Please draw the block that joins a robot's neck to its turning head. Datum O is the centre of the turning joint; its axis leans 31° forward from upright.

Below: two upright struts, 14 mm thick and 22.7 mm between centres. Their flat tops lie 26 mm below O and run from 29 to 5 mm behind it.

Above: the head's fixed hub. Its T-head is 29 mm wide sideways and 22 mm fore and aft, and lies 11.2 to 14.5 mm below O along the axis. A 22 mm square neck rises from it. The turning housing comes down to 7.3 mm below O. The hub must go in from the front, where a separate lid starts 11 mm ahead of the axis.

Loads: 4.9 N m about the axis when the motor stalls, and 1 kg of head centred 60 mm ahead of O. Cool, dry room. 30 a year.

The hub decides the upper half. I cut a T-slot to its shape, open to the front. The square sides take the 4.9 N m and the T-head takes any lift, so the hub needs no screw of its own. The lid closes the slot. The top face stands square to the leaning axis, 8 mm below O, and clears the turning housing by 0.7 mm. The outline's two upper corners lie 7.4 and 6.7 mm below O, so that the cut at 8 mm forms this face and leaves lips of 3.2 mm over the T-head. An outline 4 mm lower would end 10.1 to 10.8 mm below O and leave lips of only 0.5 to 0.9 mm, too weak for the 0.6 N m with which the head tilts forward.

Two sockets underneath take the strut tops, 11 mm deep and with 0.15 mm of play on each side of a strut. Above them the strut ends bear on solid plastic. At 43 mm wide, the block keeps 3 mm of wall outside each strut. One tapping screw from behind holds each strut and carries little, because the sockets take the head's weight and tilt.

PLA is stiff and sufficient in a cool place. The block prints upright, with supports in the slot. At 30 a year, a mould for this shape would not pay.

CAD program (build123d, mm):

```python
"""Neck block.

X points forward, Y to the robot's left and Z up. The brief's datum O is at PAN_AT, not at the origin.
"""

import functools
import math
from build123d import *

PAN_AT, PAN_LEAN = (20, 0, 790), 31
PLAY = 0.15  # round a part in its pocket
GAP = 0.4  # between links that move on each other
LEAD_IN = 0.5
FAR = 300
SCREWS = {
    "Shell screw": ("TAPPING", 2.9, 13, 5.5, 2.4), "Fan screw": ("TAPPING", 2.9, 19, 5.5, 2.4),
    "Cover screw": ("TAPPING", 2.2, 9.5, 4.2, 1.8), "Panel screw": ("TAPPING", 2.2, 9.5, 4.2, 1.8), "Board screw": ("TAPPING", 2.2, 6.5, 4.2, 1.8),
    "Cord screw": ("TAPPING", 2.2, 6.5, 4.2, 1.8), "Horn screw": ("ISO7380", 3, 8, 5.7, 1.65),
    "Centre screw": ("ISO7045", 2, 5, 4, 1.6), "Case screw": ("ISO7045", 2, 8, 4, 1.6), "Socket screw": ("ISO4762", 3, 22, 5.5, 3),
    "Clamp screw": ("ISO4762", 4, 25, 7, 4), "Bridge screw": ("ISO4762", 4, 35, 7, 4),
    "Neck bolt": ("ISO4762", 4, 75, 7, 4), "Foot screw": ("TAPPING", 2.9, 9.5, 5.5, 2.4), "Drum screw": ("ISO7380", 3, 10, 5.7, 1.65)}
SHELL_GRIP = 4.5
COVER_GRIP = 3
HORN_HOLE = 3.1  # drilled in a jig: the horn screws drive by their shanks, not by friction
HORN_D = 20
HORN_CIRCLE = 14
ROLL_BEARING = (30, 37, 4, 1.2)
ROLL_HUB = dict(bearing=ROLL_BEARING, circle=HORN_CIRCLE, disc=HORN_D, key=22, head=-14.5, neck=-11.2, journal=-8, rings=(-5.5, 1.5), horn=3.5, end=5.5)
GALLERY_L = 8
BRIDGE_W = 84
LUG_AT = (-65, 652)
LUG_T = 15
STRUT_T = 14
STRUT_FRONT, STRUT_BACK = [(27, 697.5), (17, 720), (15, 764)], [(-9, 764), (-31, 716), (-76, 663)]
STRUT_EYE_R, STRUT_HEEL, STRUT_TOE = 16, (-50, 678.3), (27, 695.3)
SPACER_L = (BRIDGE_W - 2 * LUG_T - 2 * STRUT_T) / 3
NECK_BLOCK, NECK_BLOCK_W = [(-18, 753), (-16, 766), (-1, 794), (31, 775.6), (20.5, 753)], 43  # the upper corners stand above the cut that forms the top face
NECK_SCREW_AT = (-14, 759)
NECK_LID_X = -21
NECK_LID_SCREWS = [(-16, -16.5), (-16, 16.5)]
ADD = Mode.ADD
CUT = Mode.SUBTRACT
X, Y, Z = Vector(1, 0, 0), Vector(0, 1, 0), Vector(0, 0, 1)


def at(origin, out=Z, along=None):
    """A place whose Z points out and whose X points along."""
    return Location(Plane(origin, x_dir=along, z_dir=out))


def both(half):
    return -half, half


def polar(radius, angle, centre=(0, 0)):
    return centre[0] + radius * math.cos(math.radians(angle)), centre[1] + radius * math.sin(math.radians(angle))


def slab(x, y, z, mode=ADD):
    with Locations((sum(x) / 2, sum(y) / 2, sum(z) / 2)):
        Box(abs(x[1] - x[0]), abs(y[1] - y[0]), abs(z[1] - z[0]), mode=mode)


def turned(profile):
    """A solid about Z from (radius, z) corners."""
    with BuildPart() as solid:
        with BuildSketch(Plane.XZ):
            Polygon(*profile, align=None)
        revolve(axis=Axis.Z)
    return solid.part


def clearance(kind):
    return HORN_HOLE if kind in ("Horn screw", "Drum screw") else SCREWS[kind][1] + GAP


def pilot(kind):
    standard, d = SCREWS[kind][:2]
    return round(0.78 * d, 1) if standard == "TAPPING" else clearance(kind)


def counterbore(kind):
    return SCREWS[kind][3] + 0.7


def screw_holes(kind, seats, grip, sunk=60):
    """At each seat a counterbore, a clearance hole through the grip, and a pilot for a tapping screw."""
    standard, _, length = SCREWS[kind][:3]
    clear, bore = clearance(kind) / 2, counterbore(kind) / 2
    profile = [(0, sunk), (bore, sunk), (bore, 0)] if sunk else [(0, 0)]
    profile += [(clear, 0), (clear, -grip - LEAD_IN / 2)]
    if standard == "TAPPING":
        profile += [(pilot(kind) / 2, -grip - LEAD_IN), (pilot(kind) / 2, -length - 1)]
    tool = turned(profile + [(0, profile[-1][1])])
    with Locations(*seats):
        add(tool, mode=CUT)


def hub_slot(place, sizes=ROLL_HUB):
    """T-slot for a hub's square neck and head; the place has X toward the servo."""
    key = both(sizes["key"] / 2)
    with BuildPart() as slot:
        slab((sizes["head"], sizes["journal"] + GAP), key, key)
        slab((sizes["head"], sizes["neck"]), both(sizes["bearing"][0] / 2), key)
    with Locations(place):
        add(slot.part, mode=CUT)


LID_Z = ROLL_HUB["key"] / 2
STRUT_Y = (SPACER_L + STRUT_T) / 2
PAN_PLACE = at(PAN_AT, Y, Z.rotate(Axis.Y, PAN_LEAN))
NECK_LID_SEATS = [PAN_PLACE * at((x, LID_Z + COVER_GRIP, z), Y, X) for x, z in NECK_LID_SCREWS]


def neck_screw_seat(y):
    return at((NECK_SCREW_AT[0], y, NECK_SCREW_AT[1]), -X, Z)


def strut_outline():
    with BuildSketch() as outline:
        with BuildLine():
            Spline(*STRUT_FRONT)
            Line(STRUT_FRONT[-1], STRUT_BACK[0])
            Spline(*STRUT_BACK)
            Polyline(STRUT_BACK[-1], polar(STRUT_EYE_R - 1, 0, LUG_AT), STRUT_HEEL, STRUT_TOE, STRUT_FRONT[0])
        make_face()
        with Locations(LUG_AT):
            Circle(STRUT_EYE_R)
    return outline.sketch


def neck_lid_room():
    with BuildPart() as room:
        with Locations(PAN_PLACE * Pos(NECK_LID_X, LID_Z, 0)):
            Box(FAR, FAR, FAR, align=(Align.MIN, Align.MIN, Align.CENTER))
    return room.part


@functools.cache
def neck_top():
    outline = strut_outline()
    with BuildPart() as block:
        with BuildSketch(Plane.XZ):
            Polygon(*NECK_BLOCK, align=None)
        extrude(amount=NECK_BLOCK_W / 2, both=True)
        with Locations(PAN_PLACE * Pos(-GALLERY_L, 0, 0)):
            Box(FAR, FAR, FAR, align=(Align.MIN, Align.CENTER, Align.CENTER), mode=CUT)
        with BuildSketch(*[Plane.XZ.offset(y) for y in both(STRUT_Y)]):
            add(outline)
        extrude(amount=STRUT_T / 2 + PLAY, both=True, mode=CUT)
        hub_slot(PAN_PLACE * Rot(90, 0, 0))
        screw_holes("Shell screw", [neck_screw_seat(y) for y in both(STRUT_Y)], SHELL_GRIP)
        screw_holes("Cover screw", NECK_LID_SEATS, COVER_GRIP)
    return block.part


with BuildPart() as block:
    add(neck_top())
    add(neck_lid_room(), mode=CUT)

result = block.part
```
